This is the seat to which customers bolt their wafer blades. It sits under the wrist hub of a vacuum robot. Datum is the hub's lower face; angles count from the blade's heading.

Hub: 38 across, bore 26, with a bearing 1.0 up inside it that must not be touched. Four M2.5 threads on a 31 circle at 0, 90, 180 and 270°; a hole for a 3 mm dowel on 32 at 202.5°. A fixed washer, 19.8 across, hangs through the middle to 1.5 below the datum.

Blade: centres on a 38 mm rim, with four M3 screws on 32 from 45° and a 3 mm dowel at 22.5°. The hub has room for their tips.

Blade and wafer weigh 12 N, 200 mm out; a crash can twist the joint with 6 N m. The seat may take up at most 4 mm of height.

Blades get changed, so the seat must repeat its position and its threads must last. That points to 304, electropolished because the wafer is close.

The plate is 3 mm thick. That gives the M3 screws six turns of thread and sinks the M2.5 countersunk heads that hold it to the hub. Its rim is 38 mm for the blade to centre on. A pilot of 25.96 mm stands 0.8 up into the hub's bore and stops 0.2 short of the bearing. The 21 mm hole clears the fixed washer by 0.6 all round.

Heading comes from dowels, not from screw clearance. One is pressed in toward the hub, and a 3 mm hole takes the blade's. If a crash put all 6 N m on one of them, it would carry 6 / 0.016 = 375 N, about 55 MPa in shear.

I turn it on the end of a bar, part it off, face it, then drill, ream and tap.

The part in build123d (millimetres):

```python
"""Wrist plate. Dowelled to the hub. The user's blade centres on its rim, takes its heading from a reamed hole and is screwed to its underside."""

import math
from collections import namedtuple
from build123d import *

Bearing = namedtuple("Bearing", "bore outside width balls", defaults=[0])
Screws = namedtuple("Screws", "standard d length places thread_depth vented", defaults=[0, False])
FIT = 0.04
PRESS_SEAT = {3: 2.98, 4: 3.97, 8: 7.97}  # reamers for pressed pins: under size by twice the hole's tolerance or more
FINE_EDGE = 0.3
RING_EDGE = 0.2
SUNK_SCREW = "ISO10642"
CLEARANCE = {2: 2.4, 2.5: 2.9, 3: 3.4, 4: 4.5, 5: 5.5}
SUNK_HEAD = 2.24
DOWEL_D = 3
DOWEL_SINK = 5
REAM_STOCK, REAM_RUN = 0.2, 0.6  # a reamed hole is drilled this much smaller and deeper
WRIST_D = 38
WRIST_PLATE_T = 3
WRIST_PLATE_BORE, WRIST_PILOT_H, WRIST_CIRCLE = 21, 0.8, 31
BLADE_CIRCLE = 32
WRIST_BEARING = Bearing(17, 26, 5, balls=16)


def polar(r, angle):
    return r * math.cos(math.radians(angle)), r * math.sin(math.radians(angle))


def circle(d, count, first=0):
    return [polar(d / 2, first + 360 * k / count) for k in range(count)]


WRIST_SCREWS = Screws(SUNK_SCREW, 2.5, 8, circle(WRIST_CIRCLE, count=4), thread_depth=6, vented=True)
BLADE_SCREWS = Screws(SUNK_SCREW, 3, 6, circle(BLADE_CIRCLE, count=4, first=45), vented=True)
WRIST_DOWEL = polar(BLADE_CIRCLE / 2, 202.5)
BLADE_DOWEL = polar(BLADE_CIRCLE / 2, 22.5)
DOWNWARD = (Align.CENTER, Align.CENTER, Align.MAX)
FLIP = Rot(180, 0, 0)


def underside(z):
    """A face that looks down."""
    return Pos(0, 0, z) * FLIP


def on(face, points):
    return [Pos(point) * face for point in points]


def half_section(*corners):
    """The half section of a turned piece from its corners (diameter, z) or (diameter, z, chamfer)."""
    spots = [Vector(c[0] / 2, c[1]) for c in corners]
    points = []
    for k, (corner, spot) in enumerate(zip(corners, spots)):
        neighbours = spots[k - 1], spots[(k + 1) % len(spots)]
        points += [spot + (n - spot).normalized() * corner[2] for n in neighbours] if len(corner) == 3 else [spot]
    with BuildSketch(Plane.XZ) as section:
        Polygon(*points, align=None)
    return section.sketch


def drilled(face, points, d, depth):
    with Locations(*on(face, points)):
        Cylinder(d / 2, depth, align=DOWNWARD, mode=Mode.SUBTRACT)


def tapped_through(face, screws, depth):
    drilled(face, screws.places, screws.d, depth)


def cleared(face, screws, depth):
    drilled(face, screws.places, CLEARANCE[screws.d], depth)


def countersunk(face, screws, depth):
    cleared(face, screws, depth)
    with Locations(*on(face, screws.places)):
        Cone(screws.d / 2, SUNK_HEAD * screws.d / 2, (SUNK_HEAD - 1) * screws.d / 2, align=DOWNWARD, mode=Mode.SUBTRACT)


def reamed(face, points, d, depth):
    drilled(face, points, d, depth)
    drilled(face, points, round(d) - REAM_STOCK, depth + REAM_RUN)


def dowel_seat(face, points, d=DOWEL_D, depth=DOWEL_SINK):
    reamed(face, points, PRESS_SEAT[d], depth)


pilot, blade_side = WRIST_BEARING.outside - FIT, underside(-WRIST_PLATE_T)
with BuildPart() as plate:
    revolve(half_section(
        (WRIST_PLATE_BORE, -WRIST_PLATE_T, FINE_EDGE), (WRIST_D, -WRIST_PLATE_T, FINE_EDGE), (WRIST_D, 0, FINE_EDGE), (pilot, 0),
        (pilot, WRIST_PILOT_H, RING_EDGE), (WRIST_PLATE_BORE, WRIST_PILOT_H)), Axis.Z)
    countersunk(blade_side, WRIST_SCREWS, WRIST_PLATE_T)
    tapped_through(blade_side, BLADE_SCREWS, WRIST_PLATE_T)
    dowel_seat(blade_side, [WRIST_DOWEL], depth=WRIST_PLATE_T)
    drilled(blade_side, [BLADE_DOWEL], DOWEL_D, WRIST_PLATE_T)

result = plate.part
```
